In a ball nut, this insert takes 3.175 mm balls out of the raceway, over the screw's crest and back into the groove one turn (5 mm) away.

Measure from the nut's axis and the centre of the insert's window. The window is 13.5 x 6 mm with round ends, falls 30° to the right seen from outside, and goes through to the barrel at 14 mm radius, which nothing may pass. The nut's bore is 17 mm, the screw's crest 16 mm.

The right-hand raceway runs on a 16.6 mm ball circle, 2.5 mm above and below the centre. Balls use it at upper left and lower right; the other two stretches are empty. Loaded balls touch its flanks 1.60 mm from their path.

The insert must find its own position and carry no thrust. About 300 greased balls a second knock through it and push it outward. We need 150,000 a year.

An S-shaped channel at 150,000 a year is a job for metal injection moulding; 42CrMo4, hardened, stands up to the stream of balls.

The insert goes in from the bore. Two wings of the ball's radius, 1.59 mm, seat in the empty stretches of groove. They stop it outward and line up the channel. The body is 0.03 mm smaller a side than the window at its foot and has 0.5° of draft, which leaves up to 0.1 mm for retaining compound.

The channel lifts the ball's centre by 1.6 mm to 9.9 mm radius, so the ball clears the crest by 0.3 mm. Its radius is 1.68 mm, and 1.64 mm at the ends, which keeps them behind the raceway's flanks and free of thrust. The ends are cut back to blunt lands that can be moulded.

The back, at 13.4 mm radius, leaves 1.8 mm of steel over the channel and stays 0.6 mm under the barrel. A ring 0.3 mm deep round the gate leaves 1.5 mm there.

The part in FreeCAD (millimetres):

```python
"""Deflector."""

import FreeCAD as App
import Part
from FreeCAD import Vector
from math import cos, pi, radians, sin, tan

length = 42
lead = 5
ball_d, ball_circle = 3.175, 16.6
window_l, window_w, window_slant = 13.5, 6, 30
deflector_play, deflector_draft = 0.03, 0.5  # a gap of 0.05 to 0.1 for the retaining compound
back_d, back_edge_r = 26.8, 0.4
gate_mark_d, gate_d, gate_depth = 2.2, 1.2, 0.3
lip_d = 16.4  # clears the screw's crest
wing_r = ball_d / 2  # the wings seat in the raceway as a ball does, and so line the channel up with it
wing_span, foot_x, wing_root, wing_turns = 12.8, 5.8, -15, 0.2
channel_r, channel_end_r, flare = 1.68, 1.64, 12  # the channel narrows at its ends, but stays behind the raceway's flanks, so that the balls run free in it
lift, lift_angle, cross_angle = 1.6, 39, 37  # the balls are back on the helix where the window ends
blunt_angle = 37  # the channel's ends are cut back to a land
ball_r = ball_circle / 2

O, X, Z = Vector(0, 0, 0), Vector(1, 0, 0), Vector(0, 0, 1)


def ball_path(angle):
    """A ball's centre, -180 to 180 degrees from its deflector: one turn of helix, closed by an S over the crest."""
    r = ball_r + lift * cos(radians(90 * min(abs(angle) / lift_angle, 1))) ** 2
    across = max(-1, min(angle / cross_angle, 1))
    z = lead * angle / 360 - lead / 2 * (across + sin(pi * across) / pi)
    return Vector(r * cos(radians(angle)), r * sin(radians(angle)), z)


def arch(r, legs):
    """A round crown toward +x on two flared legs."""
    shoulder = Vector(r * sin(radians(flare)), r * cos(radians(flare)), 0)
    foot = shoulder + Vector(-legs, legs * tan(radians(flare)), 0)
    low_shoulder = Vector(shoulder.x, -shoulder.y, 0)
    low_foot = Vector(foot.x, -foot.y, 0)
    crown = Part.Arc(shoulder, Vector(r, 0, 0), low_shoulder).toShape()
    return Part.Wire([crown] + Part.makePolygon([low_shoulder, low_foot, foot, shoulder]).Edges)


def coil(section, turns):
    """A section swept along the ball helix, from +x at z = 0."""
    helix = Part.Wire(Part.makeHelix(lead, turns * lead, ball_r))
    profile = section.rotated(O, X, 90).translated(Vector(ball_r, 0, 0))
    return helix.makePipeShell([profile], True, True)


def bar(d):
    """A round bar on the nut's axis, with its seam turned away from the deflector."""
    return Part.makeCylinder(d / 2, length, Vector(0, 0, -length / 2)).rotated(O, Z, 180)


def window_outline(x):
    """The deflector's outline in its window, drafted from foot_x outward."""
    half = (window_l - window_w) / 2
    r = window_w / 2 - deflector_play - (x - foot_x) * tan(radians(deflector_draft))
    a, b = Vector(x, -half, -r), Vector(x, half, -r)
    c, d = Vector(x, half, r), Vector(x, -half, r)
    outline = Part.Wire([
        Part.LineSegment(a, b).toShape(),
        Part.Arc(b, Vector(x, half + r, 0), c).toShape(),
        Part.LineSegment(c, d).toShape(),
        Part.Arc(d, Vector(x, -half - r, 0), a).toShape(),
    ])
    return outline.rotated(O, X, -window_slant)


def deflector_blank():
    """The deflector without its channel: the nut's axis is z, and its back faces +x."""
    blank = Part.makeLoft([window_outline(foot_x), window_outline(foot_x + back_d / 2)], True, True)
    blank = blank.common(bar(back_d))
    back = max(blank.Faces, key=lambda f: f.CenterOfMass.x)
    blank = blank.makeFillet(back_edge_r, back.Edges)

    gate_base = Vector(back_d / 2 - gate_depth, 0, 0)
    gate_mark = Part.makeCylinder(gate_mark_d / 2, 2 * gate_depth, gate_base, X)
    gate = Part.makeCylinder(gate_d / 2, 2 * gate_depth, gate_base, X)
    blank = blank.cut(gate_mark.cut(gate))

    # wings lie in the idle groove
    wing = coil(arch(wing_r, 1), wing_turns)
    wing = wing.rotated(O, Z, wing_root).translated(Vector(0, 0, lead / 2 + lead * wing_root / 360))
    blank = blank.multiFuse([wing, wing.rotated(O, X, 180)]).removeSplitter()

    y0 = wing_span / 2
    y1 = y0 - back_d * tan(radians(deflector_draft))
    span = Part.Face(Part.makePolygon([
        Vector(foot_x, -y0, -length / 2),
        Vector(foot_x + back_d, -y1, -length / 2),
        Vector(foot_x + back_d, y1, -length / 2),
        Vector(foot_x, y0, -length / 2),
        Vector(foot_x, -y0, -length / 2),
    ])).extrude(Vector(0, 0, length))
    return blank.common(span).cut(bar(lip_d)).removeSplitter()


def return_channel():
    """Open toward the screw, deepest and widest over its crest."""
    stations = []
    for angle in range(-52, 53, 4):
        section = arch(channel_r - (channel_r - channel_end_r) * min(abs(angle) / cross_angle, 1) ** 4, 3)
        ahead = ball_path(angle + 1) - ball_path(angle - 1)
        place = App.Placement(ball_path(angle), App.Rotation(X, Vector(), ahead, "ZXY"))
        stations.append(section.transformed(place.toMatrix()))
    return Part.makeLoft(stations, True, False, False, 8)


def channel_ends():
    """What is cut away to blunt both ends of the channel."""
    end = Part.makeBox(window_w, window_w, window_w, Vector(-window_w / 2, 0, -window_w / 2))
    end = end.rotated(O, Z, blunt_angle).translated(ball_path(blunt_angle))
    return Part.makeCompound([end, end.rotated(O, X, 180)])


blank, channel, ends = deflector_blank(), return_channel(), channel_ends()
deflector = blank.cut(channel).cut(ends).removeSplitter()

result = deflector
Part.show(result)
```
